Design the screw that turns a quarter turn of a handle into 0.75 mm of thrust in a vacuum valve. Heights are from its lower end, valve open.

- The bonnet, of 316 steel, has a 14 mm thread of 3 mm lead up to 10.75, a 14.3 mm relief up to 15.75 and a 7 mm guide bore up to 21.75, open on one side above 18.25.
- Below, disc springs of 10 mm outside diameter press on the end face with up to 240 N. Their centring pin is 5 mm thick and enters up to 6 mm.
- The handle's hub has a 7 mm bore and starts at 22.95. A set screw clamps the stem at 28.75. A plug closes the bore at 33.85.
- The fitter must be able to turn the stem while the hub is off.
- Greased, in air, 3,000 operations; 300 a year.

Stainless on stainless tends to seize, so the stem must differ from its 316 bonnet. I turn it from 420, harden it, and silver the surface under the grease.

The thread is 13.5 mm long. Its helix is 4.5 degrees, so it holds itself as long as friction stays above about 0.07. Chamfers of 1.85 mm lead it in, and the lower end keeps a 10.3 mm face, just enough for the 10 mm springs.

Above the thread a 6.94 mm journal runs in the guide with 0.06 mm of play and carries the hub as well. It is ground after hardening, so a 6.6 mm relief beside the thread lets the wheel run out.

A 5.2 mm hole, 6.5 mm deep, takes the centring pin. The top end, at 33 mm, has a 1.5 mm screwdriver slot for setting the shut point.

CAD program (build123d, mm):

```python
"""Stem."""

from math import radians, tan
from build123d import *

EDGE = 0.3  # broken edges
RUNNING = 0.06  # play of the guides, off the shaft
GUIDE_D = 7
STEM_D = 14
STEM_THREAD_L = 13.5
STEM_CHAMFER = 1.85
JOURNAL_D, STEM_L = GUIDE_D - RUNNING, 33
GRIND_RELIEF_D, GRIND_RELIEF = 6.6, 1.6
MANDREL_HOLE, MANDREL_DEPTH = 5.2, 6.5
SLOT_W, SLOT_DEPTH = 1.5, 1.2  # a screwdriver sets the shut point while the hub is off
UP = (Align.CENTER, Align.CENTER, Align.MIN)


def rims(builder, *circles):
    """The round edges at each (diameter, height)."""
    return [e for e in builder.edges().filter_by(GeomType.CIRCLE) for d, z in circles
            if abs(e.radius - d / 2) < 0.001 and (e.arc_center - Vector(0, 0, z)).length < 0.001]


def drill_point(d):
    return d / 2 / tan(radians(59))


def drilled(at, along, d, depth):
    """Cuts a blind hole that ends in a 118 degree point."""
    outline = [(0, 0, 0), (d / 2, 0, 0), (d / 2, 0, depth), (0, 0, depth + drill_point(d))]
    hole = Solid.revolve(Face(Wire.make_polygon(outline)), 360, Axis.Z)
    add(Plane(at, z_dir=along) * hole, mode=Mode.SUBTRACT)


with BuildPart() as stem:
    Cylinder(STEM_D / 2, STEM_THREAD_L, align=UP)
    Cylinder(JOURNAL_D / 2, STEM_L, align=UP)
    chamfer(rims(stem, (STEM_D, 0), (STEM_D, STEM_THREAD_L)), STEM_CHAMFER)
    chamfer(rims(stem, (JOURNAL_D, STEM_L)), EDGE)
    with BuildSketch(Plane.XY.offset(STEM_THREAD_L)):
        Circle(JOURNAL_D / 2)
        Circle(GRIND_RELIEF_D / 2, mode=Mode.SUBTRACT)
    extrude(amount=GRIND_RELIEF, mode=Mode.SUBTRACT)
    drilled((0, 0, 0), (0, 0, 1), MANDREL_HOLE, MANDREL_DEPTH)
    with BuildSketch(Plane.XY.offset(STEM_L)):
        Rectangle(STEM_D, SLOT_W)
    extrude(amount=-SLOT_DEPTH, mode=Mode.SUBTRACT)

result = stem.part
```
